This shaft turns an analyzer's lift-off sample tray, which with its load weighs at most 2.3 kg. With heights from the top of the upper bearing, it runs in two 12 × 28 × 8 mm ball bearings whose tops are at 0 and -77 mm; a belt pulley of 12 mm bore sits from -111 to -85 mm, with an M4 set screw at -107; the tray's hub rests at +11 mm, has a 12 mm bore 24 mm deep, and is driven at +18 mm by a 3 mm pin that stands out on one side; from 0 to +8.5 mm a fixed collar leaves a 20 mm bore. The drive gives 1.9 N m at most, a hand may press 30 N on the tray's rim at 114 mm, spilled reagent is possible, and 200 are made a year.

Bearings and pulley share a 12 mm bore, so one diameter runs from the lower end to the upper bearing. It is turned to 11.98 mm, which leaves room for retaining compound. Above it a collar, 16 mm across and 11 mm long, stands on the bearing's inner ring and carries the tray on its upper face. It passes the fixed 20 mm bore with 2 mm to spare on each side.

The stub for the tray is 22 mm long and 11.92 mm across, so the hub slips on by hand; its top tapers to 10 mm as a lead-in. A reamed cross hole holds the drive pin. That is the weakest section: 30 N at 114 mm is 3.4 N m, and 95 mm³ remain there, which gives 36 MPa. A flat 10 mm long at the lower end takes the pulley's set screw.

Stainless 303 turns well and withstands splashes.

CAD program (OpenSCAD, mm):

```openscad
// Spindle, drawn upward from its lower end: z = 0 lies 111 below the top of the upper bearing.
// POST_TOP (that bearing's top) and the constants ending in _Z are heights in the analyzer.

$fn = 96;
eps = 0.01;

BONDED = 0.04;
TRAY_Z = 218;
POST_TOP = 207;
SPINDLE_Z = 96;
DRIVE_PIN_Z = TRAY_Z + 7;

SPINDLE_FLAT = [5.4, 10];  // from the axis, and long

collar = POST_TOP - SPINDLE_Z;
tray = TRAY_Z - SPINDLE_Z;
top = TRAY_Z + 22 - SPINDLE_Z;

difference() {
    rotate_extrude()
        polygon([
            [0, 0], [5.5, 0], [6 - BONDED / 4, 0.5], [6 - BONDED / 4, collar],
            [8, collar], [8, tray], [5.96, tray], [5.96, top - 1.5], [5, top], [0, top]
        ]);

    translate([0, 0, DRIVE_PIN_Z - SPINDLE_Z])
        rotate([0, 90, 0])
            cylinder(d = 3, h = 18, center = true);

    // flat for the pulley's set screw
    translate([SPINDLE_FLAT[0], -6, -eps])
        cube([2, 12, SPINDLE_FLAT[1] + eps]);
}
```
